- Outer shell of a toy robot's kneeling left leg. Datum: seam x = 0 (outward positive); y from the robot's middle, rear positive; z from the floor; mm.
- Inner shell: 2 mm screws from the inner side at (y, z) -38.5, 12.3 and 27, 12.3, meeting at x -3.5 to clear the motor's terminals.
- Gear case: flange x -2 to 1, with 2.45 holes at -11.8, 9 and 21.1, 8.5 for locating it and the inner shell. It bulges to radius 7.7 round 4.5, 11; the axle there ends at x 6.8.
- Motor: flat at x 7.05, to be steadied at y -26.5.
- Roller: 9.6 dia x 3.6 at -21.3, 4.8, with 3 mm stubs 2.6 long.
- Thigh cover: drops inside the top edge, lower edge z 15 to 28.
- Must catch the robot when it rocks, just above the floor.
- 100 N push from above; drops. 200,000 a year.

All the shafts but the motor's lie along x, so the shell draws along x too and the gearbox lies straight in it. It is ABS with a 1.3 mm wall.

The gear case reaches down to z 3.3, lower than the sole at 4.3. A round blister covers it and stays about 1.7 mm off the floor; its hollow ends at x 7.0, just past the axle.

Both screw bosses run 3.5 mm beyond the seam to meet the inner shell where the terminals leave room. Two 2.2 mm pegs pass right through the gear case and on into the inner shell, so one pair locates all three. A rib bears on the motor's flat.

The roller's stub turns in a 3.2 mm hole, and its well clears the tread by 0.4 mm all round. Half a rounded fin at knee and heel, 1.2 mm above the floor, catches the robot. Ledges inside the wall carry the thigh cover.

The model, in build123d:

```python
"""Left leg outer."""

import math
from bisect import bisect
from functools import cache
from itertools import accumulate
from build123d import *

DRAFT = 0.7
PLAY, RUNNING = 0.1, 0.2  # between pieces that lie still, and in a pivot
RIB_T = 1
FAR = 45  # a reach that passes any wall
SCREW_L = 8
PILOT_D = 1.6
BOSS_D = 4.1
PEG_D, PEG_L, PEG_POST_D = 2.2, 3, 3
GATE_LAND = 0.2
GATE_SUNK = 0.4
LEG_WALL = 1.3
SOLE_Z = 4.3
LEG = (  # z, inner side, outer side, knee, heel, fullness
    (3.6, -8.4, 8.4, -37.6, 26.5, 4), (6.2, -10.8, 10.8, -41.5, 30.3, 4), (9.5, -11.8, 11.9, -43.8, 32.3, 4), (14, -12, 12.2, -44.7, 32.7, 4),
    (20, -12, 12, -43.9, 30.3, 4), (26, -11.8, 11.6, -41.6, 25.7, 3.9), (32, -11.4, 10.8, -37.7, 19.4, 3.6), (37, -10.7, 9.4, -33.4, 12.9, 3.2),
    (41, -9.6, 7.5, -29, 6.5, 2.8), (44, -7.8, 5.1, -23.9, 0.1, 2.5), (46, -5.4, 2.5, -18.2, -5.8, 2.2), (46.6, -3.7, 0.8, -15.2, -8.8, 2))
RIM_OUTER = ((-50, 30.6), (-37, 30.9), (-29, 29), (-21, 24.3), (-13, 19.8), (-4, 17.6), (6, 18.4), (13, 22), (19, 25.6), (26, 26.8), (38, 26.8))  # the boot's top edge: y, z
RIM_INNER = ((-50, 30.6), (-37, 30.9), (-30, 28.6), (-23, 24.6), (-19, 25.6), (-15, 29.6), (-4, 30.2), (8, 29.6), (12, 26.6), (18, 26), (26, 26.8), (38, 26.8))
RIM_R = 1
SKIRT_FRONT, SKIRT_REAR, SKIRT_LOW = 28.2, 24, 15.3  # the thigh cover's lower edge
LEDGES = {1: ((-32.5, SKIRT_FRONT - 0.1, 7.9), (-3, SKIRT_LOW, 9.3), (19.3, SKIRT_REAR, 7.6)), -1: ((-32.5, SKIRT_FRONT - 0.1, 8.3), (19.3, SKIRT_REAR, 7.6))}  # y, z, x
THIGH_GATE = (-3, 3, 0.8)  # y, width and height of the gate on the skirt
SKID_Y, SKID_Z, SKID_D, SKID_W = (-40.3, 29.3), 5.3, 8.2, 3.2
LEG_SCREWS, LEG_CORED = ((-38.5, 12.3), (27, 12.3)), 12
ROLLER, ROLLER_D, ROLLER_W, STUB_D, STUB_L = (-21.3, 4.8), 9.6, 3.6, 3, 2.6
BLISTER_X = 8.3
WHEEL = (4.5, 11)
MODULE = 0.5
LARGE_TEETH = 24
SHIFT = 0.3
MOTOR_X = -0.5
CASE_X, CASE_PLATE, CASE_WALL, CASE_CLEAR = -0.3, 1.7, 1.1, 0.2  # the gear case's seam, its inner plate, its walls, and the room round a gear
CASE_PEGS = ((-11.8, 9), (21.1, 8.5))
MOTOR_STAY = (-26.5, 19.5, 22.4)
MOTOR_FLATS = 15.1
LEAN = math.tan(math.radians(DRAFT))
SIDE = Plane.YZ  # distances from it run outward on the left


def smooth(rows, count):
    """Rows at even steps on smooth curves through the given ones."""
    steps = [math.hypot(b[0] - a[0], max(abs(v - u) for u, v in zip(a[1:5], b[1:5]))) for a, b in zip(rows, rows[1:])]
    rates = [[(v - u) / h for u, v in zip(a, b)] for a, b, h in zip(rows, rows[1:], steps)]
    slopes = [rates[0], *([(p * k + q * h) / (h + k) for p, q in zip(a, b)] for a, b, h, k in zip(rates, rates[1:], steps, steps[1:])), rates[-1]]
    run, out = [0, *accumulate(steps)], []
    for i in range(count):
        along = i * run[-1] / (count - 1)
        k = min(bisect(run, along), len(steps)) - 1
        t, h = (along - run[k]) / steps[k], steps[k]
        out.append([(1 + 2 * t) * (1 - t) ** 2 * a + t * (1 - t) ** 2 * h * p + t * t * (3 - 2 * t) * b + t * t * (t - 1) * h * q
                    for a, b, p, q in zip(rows[k], rows[k + 1], slopes[k], slopes[k + 1])])
    return out


def ring(z, x0, x1, y0, y1, full, start, count):
    """Points round a level section, from the angle start."""
    turns = [math.radians(start + 360 * k / count) for k in range(count)]
    reach = [(abs(math.cos(t)) ** full + abs(math.sin(t)) ** full) ** (-1 / full) for t in turns]
    return [Vector((x0 + x1 + (x1 - x0) * r * math.cos(t)) / 2, (y0 + y1 + (y1 - y0) * r * math.sin(t)) / 2, z) for t, r in zip(turns, reach)]


@cache
def hull(rows, inset, start, levels=15, around=24, fine=60):
    """A loft through level sections (z, x0, x1, y0, y1, fullness), sunk by inset square to its surface; a negative inset raises it."""
    grid = [ring(*row, start, around) for row in smooth(rows, fine + 1)]
    normal = lambda i, j: (grid[i][(j + 1) % around] - grid[i][j - 1]).cross(grid[min(i + 1, fine)][j] - grid[max(i - 1, 0)][j]).normalized()
    lines = [[grid[i][j] - normal(i, j) * inset for i in range(fine + 1)] for j in range(around)]
    heights = [[p.Z for p in line] for line in lines]
    mean = [sum(z) / around for z in zip(*heights)]

    def between(values, keys, key):
        k = min(max(bisect(keys, key), 1), fine)
        return values[k - 1] + (values[k] - values[k - 1]) * ((key - keys[k - 1]) / (keys[k] - keys[k - 1]))

    first = between(range(fine + 1), mean, max(rows[0][0] + inset, *(h[0] for h in heights)))
    last = between(range(fine + 1), mean, min(rows[-1][0] - inset, *(h[-1] for h in heights)))
    zs = [between(mean, range(fine + 1), first + (last - first) * k / (levels - 1)) for k in range(levels)]
    return Solid.make_loft([Wire([Edge.make_spline([between(line, h, z) for line, h in zip(lines, heights)], periodic=True, parameters=list(range(around + 1)))]) for z in zs])


def drafted(plane, sketch, start, end, angle):
    """The sketch extruded from start to end, measured from the plane. It has its size at start, and grows by the draft angle; a negative angle narrows it."""
    base, way = plane.offset(start), plane.z_dir * math.copysign(1, end - start)
    with BuildPart() as body:
        with BuildSketch(base):
            add(sketch)
        extrude(amount=abs(end - start), dir=way)
        if angle:
            draft([f for f in body.faces() if abs(f.normal_at().dot(way)) < 0.5], Plane(base.origin, z_dir=way), -angle)
    return body.part


def prism(plane, outline, start, end, angle=-DRAFT, radius=0):
    with BuildSketch() as sketch:
        area = sum(a[0] * b[1] - b[0] * a[1] for a, b in zip(outline, [*outline[1:], outline[0]]))
        Polygon(*(outline if area > 0 else outline[::-1]), align=None)
        if radius:
            fillet(sketch.vertices(), radius)
    return drafted(plane, sketch.sketch, start, end, angle)


def block(plane, u0, u1, v0, v1, start, end, angle=-DRAFT, radius=0):
    return prism(plane, [(u0, v0), (u1, v0), (u1, v1), (u0, v1)], start, end, angle, radius)


def post(plane, at, d, start, end, angle=DRAFT):
    """A round boss or hole, d across at start."""
    length = abs(end - start)
    base = Plane(plane.from_local_coords((*at, start)), x_dir=plane.y_dir.rotate(Axis((0, 0, 0), plane.z_dir), 40), z_dir=plane.z_dir * math.copysign(1, end - start))
    return Solid.make_cone(d / 2, d / 2 + length * math.tan(math.radians(angle)), length, base) if angle else Solid.make_cylinder(d / 2, length, base)


def slot(plane, a, b, d, start, end, angle=DRAFT):
    """A boss that runs from a to b, into the wall."""
    with BuildSketch() as sketch:
        SlotCenterPoint(((a[0] + b[0]) / 2, (a[1] + b[1]) / 2), b, d)
    return drafted(plane, sketch.sketch, start, end, angle)


def tied(plane, at, wall, d, start, end):
    """A round boss, and the rib that ties it to the wall."""
    return [post(plane, at, d, start, end, 0.55), slot(plane, at, wall, RIB_T, start, end, 0.55)]


def within(shape, *tools):
    """What the tools have inside the shape."""
    with BuildPart() as common:
        add(list(tools))
        add(shape, mode=Mode.INTERSECT)
    return common.part


def pilot(plane, at, face, way, depth=SCREW_L + 1):
    """The cored hole that a screw cuts its thread in; way is where its point goes."""
    return post(plane, at, PILOT_D + 0.08, face - way * 0.5, face + way * depth, -0.55)


def peg(plane, at, way, d=PEG_D):
    """A peg with its lead-in, which stands out of the plane toward way."""
    return [post(plane, at, d, -way * 0.3, way * (PEG_L - 0.5), 0), post(plane, at, d, way * (PEG_L - 0.5), way * PEG_L, -30)]


def pod(inset, start):
    return hull(LEG, inset, start, 18, 32)


def below_rim(way, inset):
    """What lies between the sole and the boot's top edge on one side of the seam, with draft on both."""
    rim, reach = RIM_OUTER if way > 0 else RIM_INNER, 15
    with BuildPart() as band:
        for x in (0, reach):
            lean = x * LEAN
            with BuildSketch(SIDE.offset(way * x)):
                with BuildLine():
                    Spline(*[(y, z - lean) for y, z in rim])
                    Polyline((rim[-1][0], rim[-1][1] - lean), (rim[-1][0], SOLE_Z + inset + lean), (rim[0][0], SOLE_Z + inset + lean), (rim[0][0], rim[0][1] - lean))
                make_face()
        loft(ruled=True)
    return band.part


@cache
def boot_form(way, inset):
    return within(pod(inset, 90 + 90 * way), below_rim(way, inset))


def blister(inset):
    """The bulge under the outer side that covers the output gear."""
    radius = MODULE * (LARGE_TEETH / 2 + 1 - SHIFT) + CASE_CLEAR + CASE_WALL + 0.3 + LEG_WALL
    return post(SIDE, WHEEL, 2 * (radius - inset), 0, BLISTER_X - inset, -1)


def roller_well(way):
    return [post(SIDE, ROLLER, ROLLER_D + 0.8, -way, way * (ROLLER_W / 2 + 0.25), 0), post(SIDE, ROLLER, STUB_D + RUNNING, 0, way * (ROLLER_W / 2 + STUB_L + 0.3), 0)]


def skid(y, way):
    with BuildPart() as fin:
        add(post(SIDE, (y, SKID_Z), SKID_D, 0, way * SKID_W / 2, -2))
        fillet(fin.faces().sort_by(Axis.X)[-(way > 0)].edges(), SKID_W / 2 - 0.3)
    return fin.part


def stay(place, face, way):
    """A rib from the wall that bears on the drive."""
    y, z0, z1 = place
    return block(SIDE, y - RIB_T / 2, y + RIB_T / 2, z0, z1, face, way * 13, DRAFT)


def leg_shell(way, outer, inner):
    """What both shells share: the boot, half of each skid, the roller's bearing, the ledges under the thigh cover, and the posts and ribs that hold the gear case."""
    case_face = CASE_X + CASE_WALL + 0.2 if way > 0 else CASE_X - CASE_PLATE
    with BuildPart() as shell:
        add(boot_form(way, 0))
        fillet([e for e in shell.edges() if (e @ 0.5).Z > SKIRT_LOW and way * (e @ 0.5).X > 0.1], RIM_R)
        add([*[skid(y, way) for y in SKID_Y], post(SIDE, ROLLER, STUB_D + 2.6, 0, way * (ROLLER_W / 2 + STUB_L + 1.5), -2), *outer])
        add(within(pod(LEG_WALL, 90 + 90 * way), block(SIDE, -2 * FAR, 2 * FAR, SOLE_Z + LEG_WALL, FAR - 10, 0, way * 15)), mode=Mode.SUBTRACT)
        ledges = [block(SIDE, y - 0.6, y + 0.6, z - 2.2, z - PLAY, way * x, way * 13, DRAFT) for y, z, x in LEDGES[way]]
        posts = [part for at in CASE_PEGS for part in tied(SIDE, at, (at[0], SOLE_Z), PEG_POST_D + 0.3 if way > 0 else BOSS_D, case_face, way * 13)]
        posts.append(stay(MOTOR_STAY, MOTOR_X + way * MOTOR_FLATS / 2, way))
        add(within(boot_form(way, LEG_WALL / 2), post(SIDE, ROLLER, STUB_D + 2.4, 0, way * 13), *ledges, *posts, *inner))
        add(roller_well(way), mode=Mode.SUBTRACT)
    return shell.part


CASE_FACE = SIDE.offset(CASE_X - CASE_PLATE)  # the gear case's inner face
LEG_JOINT = -3.5  # the screws' bosses meet here, clear of the motor's terminals


def thigh_gate_relief():
    """A shallow pocket inside the boot's wall, opposite the thigh cover's gate."""
    y, width, height = THIGH_GATE
    reach = width / 2 + 2 * GATE_LAND
    return within(pod(LEG_WALL - GATE_SUNK + PLAY / 2, 180), block(SIDE, y - reach, y + reach, SKIRT_LOW - PLAY / 2, SKIRT_LOW + height + 2 * GATE_LAND, 9, 13))


@cache
def make_left_leg_outer():
    with BuildPart() as shell:
        add(leg_shell(1, [blister(0)], [post(SIDE, at, BOSS_D, 0, 13) for at in LEG_SCREWS]))
        add([blister(LEG_WALL), thigh_gate_relief()], mode=Mode.SUBTRACT)
        add([post(SIDE, at, BOSS_D, 0, LEG_JOINT, -DRAFT) for at in LEG_SCREWS])
        add([pilot(SIDE, at, LEG_JOINT, 1, LEG_CORED) for at in LEG_SCREWS], mode=Mode.SUBTRACT)
        add([p for at in CASE_PEGS for p in (*peg(CASE_FACE, at, -1), post(CASE_FACE, at, PEG_D, 0, CASE_PLATE + 2, 0.55))])
    return shell.part


result = make_left_leg_outer()
```
